- Carries a 1.5 kW motor, shaft down, beside the spindle of a balancing machine. One per machine, 60 a year.
- Datum: x, y from the motor's axis, z from the base's deck.
- Base: four M12 at x ±70, y ±205, on pads at y 165 to 230.
- On top, at z 312, lies the motor's slide, 220 x 270 x 15. Four M10 at x ±70, y ±118 hold it; it moves ±12 along x to tension the belt.
- An M8 screw at z 319.5 draws the slide toward −x.
- A pulley 100 across hangs through the slide, its end screw down to z 262. Its belt leaves toward +x at z 291 and pulls with 500 N.
- Motor and slide weigh about 22 kg.
- Cooling air rises from a deck opening at x −85 to 75, y ±135, and must get out to the motor.

The pulley hangs below the motor and its belt leaves to one side, so the seat must be a table with a free middle and one open side. I cast it in grey iron by the full-mould process, which makes legs, rails and webs in one piece without a permanent pattern.

Two rails, 176 apart, let the 100 mm pulley through. They are 18 thick for the M10 threads. The legs, nearly 8 thick, spread toward the pads. The belt's pull tips the seat with 500 x 291 / 140 = 1.0 kN on two M12 bolts, which is little.

A web spans the −x side nearly to the top and stiffens the legs. On the belt's side only a low tie joins them, ending at z 85.5, well under the belt. Windows in legs and web let the air out. A lug on the −x side holds the draw screw, 8 clear of the slide at the end of its travel.

CAD program (FreeCAD, mm):

```python
"""Motor seat."""

import FreeCAD as App
import Part
from FreeCAD import Vector

X = Vector(1, 0, 0)
Y = Vector(0, 1, 0)
Z = Vector(0, 0, 1)
CLEAR = {3: 3.4, 4: 4.5, 5: 5.5, 6: 6.6, 8: 9, 10: 11, 12: 13.5}  # ISO 273 medium


def grid(us, vs):
    return [(u, v) for u in us for v in vs]


def corners(width, height, at=(0, 0)):
    return grid((at[0] - width / 2, at[0] + width / 2), (at[1] - height / 2, at[1] + height / 2))


BASE_Z = 50  # height of the levelling feet
BASE_H = 150
DECK_Z = BASE_Z + BASE_H
TOP_Z = DECK_Z + 660
DIAL_Z = TOP_Z + 5
FLANGE_T = 15
HOUSING_H = 290
HOUSING_TOP = DIAL_Z - FLANGE_T - 7
HOUSING_Z = HOUSING_TOP - HOUSING_H
BEARING_T = 23
LOWER_CUP_Z = HOUSING_Z + 39
SPACER_H = 22
SPACER_Z = LOWER_CUP_Z - BEARING_T - SPACER_H
SHOULDER_Z = SPACER_Z - 20  # both pulleys and the motor's flange seat here
SLIDE_W = 270
SLIDE_T = 15
SLIDE_Z, SLIDE_SCREWS = SHOULDER_Z - SLIDE_T, corners(140, 236)
SEAT_L, SEAT_H, SEAT_WALL, SEAT_FOOT, SEAT_RAIL = 200, SLIDE_Z - DECK_Z, 8, 16, 18  # motor seat
LUG_X = -145
LUG_T = 15
SEAT_SOLE, SEAT_BOLT_Y, SEAT_NECK = (170, 225), 205, 88  # y of its soles' edges, their bolts and its rails
SEAT_SCREWS = corners(140, 2 * SEAT_BOLT_Y)
SPOT_FACE = (25, 1)  # width and depth of the seats under their screws


def front(points, y=0):
    """Points (x, z) in the plane at y."""
    return [Vector(x, y, z) for x, z in points]


def side(points, x=0):
    """Points (y, z) in the plane at x."""
    return [Vector(x, y, z) for y, z in points]


def lift(points, z, at=(0, 0)):
    return [Vector(x + at[0], y + at[1], z) for x, y in points]


def prism(points, along):
    return Part.Face(Part.makePolygon([*points, points[0]])).extrude(along)


def fillet_at(shape, points, radius):
    """Round the edges whose middles are nearest to the points."""
    edges = [min(shape.Edges, key=lambda e: e.CenterOfMass.distanceToPoint(p)) for p in points]
    return shape.makeFillet(radius, edges)


def round_along(box, way, radius):
    """Round the edges of a box that run along way."""
    edges = [e for e in box.Edges if e.tangentAt(e.FirstParameter).cross(way).Length < 1e-6]
    return box.makeFillet(radius, edges)


def symmetric(half):
    """An outline from its right half."""
    return [*half, *[(-u, v) for u, v in reversed(half)]]


def drill(shape, points, way, d, depth):
    for p in points:
        shape = shape.cut(Part.makeCylinder(d / 2, depth, p, way))
    return shape


half, wall, rail, (heel, toe), neck = SEAT_L / 2, SEAT_WALL, SEAT_H - SEAT_RAIL, SEAT_SOLE, SEAT_NECK

leg = prism(side([(heel, 0), (toe, 0), (toe, SEAT_FOOT), (heel + wall, SEAT_FOOT), (neck + wall, rail), (SLIDE_W / 2, rail),
                  (SLIDE_W / 2, SEAT_H), (neck, SEAT_H), (neck, rail), (heel, SEAT_FOOT)], -half), X * (2 * half))
leg = fillet_at(leg, side([(heel + wall, SEAT_FOOT), (neck + wall, rail)]), 5)

# windows in the legs
window = round_along(Part.makeBox(110, 2 * toe, 170, Vector(-55, -toe, 70)), Y, 35)
leg = leg.cut(window)
other_leg = leg.mirror(Vector(0, 0, 0), Y)

# back web
web = prism(side(symmetric([(heel + 1, SEAT_FOOT), (neck + 1, rail), (neck + 1, SEAT_H - 5)]), -half), X * wall)
web = web.cut(round_along(Part.makeBox(wall, 140, 150, Vector(-half, -70, 60)), X, 35))

# tie under the belt
tie = prism(side(symmetric([(heel + 1, SEAT_FOOT), ((3 * heel + neck) / 4 + 1, (3 * SEAT_FOOT + rail) / 4)]), half - wall), X * wall)

# for the draw screw
lug = prism(front([(-half, SEAT_H - 50), (-half, SEAT_H - 5), (LUG_X + LUG_T, SEAT_H - 5), (LUG_X + LUG_T, SEAT_H + 22),
                   (LUG_X, SEAT_H + 22), (LUG_X, SEAT_H - 18)], -10), Y * 20)
lug = fillet_at(lug, front([(LUG_X + LUG_T, SEAT_H - 5)]), 4)

seat = leg.multiFuse([other_leg, web, tie, lug]).removeSplitter()
seat = drill(seat, [Vector(LUG_X, 0, SEAT_H + SLIDE_T / 2)], X, CLEAR[8], LUG_T)
seat = drill(seat, lift(SLIDE_SCREWS, rail), Z, 10, SEAT_H - rail)
seat = drill(seat, lift(SEAT_SCREWS, 0), Z, CLEAR[12], SEAT_FOOT)
seat = drill(seat, lift(SEAT_SCREWS, SEAT_FOOT), -Z, *SPOT_FACE)

result = seat
Part.show(result)
```
